Three joints of a robot arm each have a motor lying in the arm's tube, square to the joint. This shaft takes the motor's 3,000 rpm to a bronze gear wheel, slowed 11 to 1.

- **Wheel:** 44 teeth, module 2 and pressure angle 20° (both square to the tooth), pitch diameter 93.34 mm, 16 mm wide, right-handed. Shaft axis 58.67 mm from the wheel's.
- **Bearings**, from the wheel's centre line: a 6900 (10 x 22 x 6) from 24 to 30 mm on the far side, and a 6902 (15 x 28 x 7) from 62 to 69 mm on the motor's side.
- **Motor hub:** a slot 6.06 mm wide, 77 to 86.5 mm out on the motor's side, behind a sleeve of 11.4 mm bore that backs the 6902.
- **Fitting:** it goes in from the motor's end through a 30 mm bore.
- **Load:** about 0.5 N m at the peak, in grease.
- **Quantity:** 150 a year. We can't grind thread flanks.

Forty-four teeth and 11 to 1 make it a four-start worm, and the centre distance leaves a pitch diameter of 24 mm. Its tip is then 28 mm, which passes the 30 mm bore.

Torque is small but speed is not. The thread slides at π × 0.024 × 50 / cos 19.5° = 4 m/s, so the flanks must be hard against bronze. I use 42CrMo4, turn and thread it on the lathe, and harden the thread. Only the bearing seats are ground.

The thread is 32 mm long. The wheel's tips cross the worm's pitch line 14 mm from the middle on each side, so the mesh never runs off the end.

Straight flanks wouldn't match the wheel. At 20° in the section along the shaft they would stand at 18.9° square to the thread, 1.1° short of the wheel's 20°. Opening them to 21.1° along the shaft, which is 20° square to the thread, puts only the pitch line right. With four starts, the wheel's involute teeth need a flank that goes from 18° where their tips reach to 23° at the thread's tip, and a straight one would stand 0.04 mm proud at both. So the flanks are involute, as on a four-tooth helical gear of module 2 and 20°. The lathe cuts them with a straight-edged tool set 8.1 mm off the shaft's axis, above it for one flank and below it for the other, the edge 27.6° from square to the shaft.

Between thread and 6902 the shaft is 18 mm thick, which makes that bearing's shoulder. At the far side a 13 mm step does the same for the 6900. The motor's end is 11 mm, to pass the sleeve, and ends in a 6 mm tongue. It drops into the slot without screws, so motor and worm part freely.

The model, in build123d:

```python
"""Arm worm."""

import math
from build123d import *

BEARINGS = {"6004": (20, 42, 12), "6805": (25, 37, 7), "6810": (50, 65, 7), "6900": (10, 22, 6), "6902": (15, 28, 7), "6907": (35, 55, 10), "7204": (20, 47, 14), "32905": (25, 42, 12), "32906": (30, 47, 12)}
LEAD_IN = 0.5
ARM_SET = (2, 4, 24, 44, 16)
BACKLASH = 0.07  # each tooth is thinner by this much of the module
CARRIER_IN = 62
NOSE_BEARING = 24


def broken(points):
    """A profile of (radius, z), in which (radius, z, c) is a corner with a chamfer c."""
    out = []
    for k, p in enumerate(points):
        if len(p) == 2:
            out.append(p)
            continue
        for q in (points[k - 1], points[(k + 1) % len(points)]):
            t = p[2] / math.dist(p[:2], q[:2])
            out.append((p[0] + (q[0] - p[0]) * t, p[1] + (q[1] - p[1]) * t))
    return out


def rounded(points):
    """A sketch through (x, y), in which (x, y, r) is a corner with a radius r."""
    marks = []
    for k, p in enumerate(points):
        here = Vector(*p[:2])
        if len(p) == 2:
            marks.append([here])
            continue
        a, b = ((Vector(*q[:2]) - here).normalized() for q in (points[k - 1], points[(k + 1) % len(points)]))
        half = math.radians(a.get_angle(b)) / 2
        marks.append([here + a * (p[2] / math.tan(half)), here + (a + b).normalized() * (p[2] / math.sin(half) - p[2]), here + b * (p[2] / math.tan(half))])
    edges = []
    for mark, after in zip(marks, marks[1:] + marks[:1]):
        if len(mark) == 3:
            edges.append(Edge.make_three_point_arc(*mark))
        if (after[0] - mark[-1]).length > 1e-5:
            edges.append(Edge.make_line(mark[-1], after[0]))
    return Face(Wire(edges))


def oblong(x0, x1, y0, y1, r=0):
    return rounded([(x, y, r) if r else (x, y) for x, y in ((x0, y0), (x1, y0), (x1, y1), (x0, y1))])


def pad(sketch, z0, z1, plane=Plane.XY, mode=Mode.ADD):
    extrude(plane.offset(z0) * sketch, z1 - z0, dir=plane.z_dir, mode=mode)


def pocket(sketch, z0, z1, plane=Plane.XY):
    pad(sketch, z0, z1, plane, Mode.SUBTRACT)


def spun(points):
    return Solid.revolve(Plane.XZ * rounded(broken(points)), 360, Axis.Z)


def turn(points, plane=Plane.XY, mode=Mode.ADD):
    add(plane * spun(points), mode=mode)


def flats(width, z0, z1, plane=Plane.XY):
    """Leaves a tongue of that width, along x."""
    for side in (-1, 1):
        pocket(oblong(-20, 20, side * width / 2, side * 20), z0, z1, plane)


def lead_angle(gears):
    return math.asin(gears[0] * gears[1] / gears[2])


def lead(gears):
    return math.pi * gears[2] * math.tan(lead_angle(gears))


def groove_half(gears, r):
    """Half the width of a worm's groove at radius r, along the shaft. Its flanks are involute, at the pitch line 20 degrees square to the thread."""
    pitch_r = gears[2] / 2
    base = pitch_r * math.cos(math.atan(math.tan(math.radians(20)) / math.sin(lead_angle(gears))))
    involute = lambda q: math.tan(math.acos(base / q)) - math.acos(base / q)
    return (lead(gears) / gears[1] / 2 + BACKLASH * gears[0]) / 2 + lead(gears) / (2 * math.pi) * (involute(r) - involute(pitch_r))


def worm_thread(gears, half):
    """Cuts a right-handed thread with involute flanks from -half to half; at z = 0 a groove lies on +x."""
    root, top = gears[2] / 2 - 1.25 * gears[0], gears[2] / 2 + gears[0] + 0.2
    radii, mouth = [root + (top - root) * k / 4 for k in range(5)], groove_half(gears, top)
    low, high = [[Vector(r, side * groove_half(gears, r)) for r in radii] for side in (-1, 1)]
    section = Plane.XZ * Face(Wire([Edge.make_spline(low), Edge.make_line(low[-1], high[-1]), Edge.make_spline(high[::-1]), Edge.make_line(high[0], low[0])]))
    groove = Solid.sweep(section, Wire([Edge.make_helix(lead(gears), lead(gears), root)]), is_frenet=True)
    step = lead(gears) / gears[1]
    for k in range(math.floor((-half - mouth) / step) - gears[1] + 1, math.ceil((half + mouth) / step)):
        add(Pos(0, 0, k * step) * groove, mode=Mode.SUBTRACT, clean=False)


def worm(gears, half, profile, tongue):
    """profile: the shank, with None where the threaded part stands."""
    tip, k = gears[2] / 2 + gears[0], profile.index(None)
    with BuildPart() as shaft:
        turn(profile[:k] + [(profile[k - 1][0], -half), (tip, -half), (tip, half), (profile[k + 1][0], half)] + profile[k + 1:])
        flats(*tongue)
        worm_thread(gears, half)
    return shaft.part


ARM_THREAD = 16
ARM_TONGUE = (6, -86, -76)

c, near, far = LEAD_IN, -CARRIER_IN - BEARINGS["6902"][2], NOSE_BEARING + BEARINGS["6900"][2]

result = worm(ARM_SET, ARM_THREAD, [(0, ARM_TONGUE[1]), (5.5, ARM_TONGUE[1], c), (5.5, near), (7.5, near, c), (7.5, -CARRIER_IN), (9, -CARRIER_IN), None,
                                  (9, NOSE_BEARING - 2), (6.5, NOSE_BEARING - 2), (6.5, NOSE_BEARING), (5, NOSE_BEARING), (5, far, c), (0, far)], ARM_TONGUE)
```
